Near the inlet of a turbopump the gas is so thin that molecules fly from wall to wall, and fixed blades there must take out the swirl without blocking the way down. Two of these parts close from the sides round a finished rotor to form one row, and a pump has two rows, so 6,000 a year are needed. Measured up from the part's underside, rotor blades end at −1 and begin again at 6, reaching Ø103 and turning clockwise seen from the inlet with their upper edges leading; the rotor's hub is Ø48 at this level, a spacer ring of Ø104 to Ø108.9 carries the part at 0, and the next one presses on it at 5 and surrounds it with a Ø109 skirt.

Passing gas matters more here than compression, so the blades stand steeply, at 40°, and lean against the rotor's. There are 12 in each half, 0.8 thick and 5 high, which leaves 1 mm to the rotor blades above and below.

They are milled from 6061-T6 plate. Blades bent out of a stamped sheet would need a flat spoke beside each one, and those spokes would block the flow. At the inner rim the gap between blades is π × 54 / 24 × sin 40° − 0.8 = 3.7, which takes a 3 mm ball cutter.

A rim at each end ties the blades together; with the outer one alone, they would be thin cantilevers 25 long beside a fast rotor. The outer rim, Ø104 to Ø108.9, fits the spacers and is clamped at its full height. The inner one clears the hub by 1 mm. Each half stops 0.15 short of the centre line, so that the pair can't bind before it seats.

The part in CadQuery (millimetres):

```python
"""Inlet stator."""

from math import radians, sin
import cadquery as cq

PLAY, SPLIT = 0.1, 0.15  # on the diameters of the stack; half the gap between the halves of a blade stator
BODY_D = 159.5
SPACER_ID = 104
NEST_D = 109
INLET_H = 5
INLET_BLADES = 24
INLET_ANGLE = 40
STATOR_ID, INNER_RIM_D = 50, 54
BLADE_T = 0.8


def ring(d1, d2, height):
    return cq.Workplane("XY").circle(d1 / 2).circle(d2 / 2).extrude(height)


def halve(body, gap=SPLIT):
    half = cq.Workplane("XY", origin=(0, gap, 0)).box(BODY_D, BODY_D, BODY_D, centered=(True, False, True))
    return body.intersect(half)


def blade(height, root_d, tip_d, angle):
    """A flat radial blade, standing on z = 0; with a positive angle its upper edge leads."""
    return (
        cq.Workplane("YZ", origin=(0, 0, height / 2))
        .transformed(rotate=(0, 0, -angle))
        .rect(height / sin(radians(abs(angle))), BLADE_T)
        .extrude(tip_d)
        .intersect(ring(tip_d, root_d, height))
    )


one = blade(INLET_H, INNER_RIM_D - 1, SPACER_ID + 1, -INLET_ANGLE)
part = ring(NEST_D - PLAY, SPACER_ID, INLET_H).union(ring(INNER_RIM_D, STATOR_ID, INLET_H))
for i in range(INLET_BLADES // 2):
    part = part.union(one.rotate((0, 0, 0), (0, 0, 1), (i + 0.5) * 360 / INLET_BLADES))

result = halve(part)
```
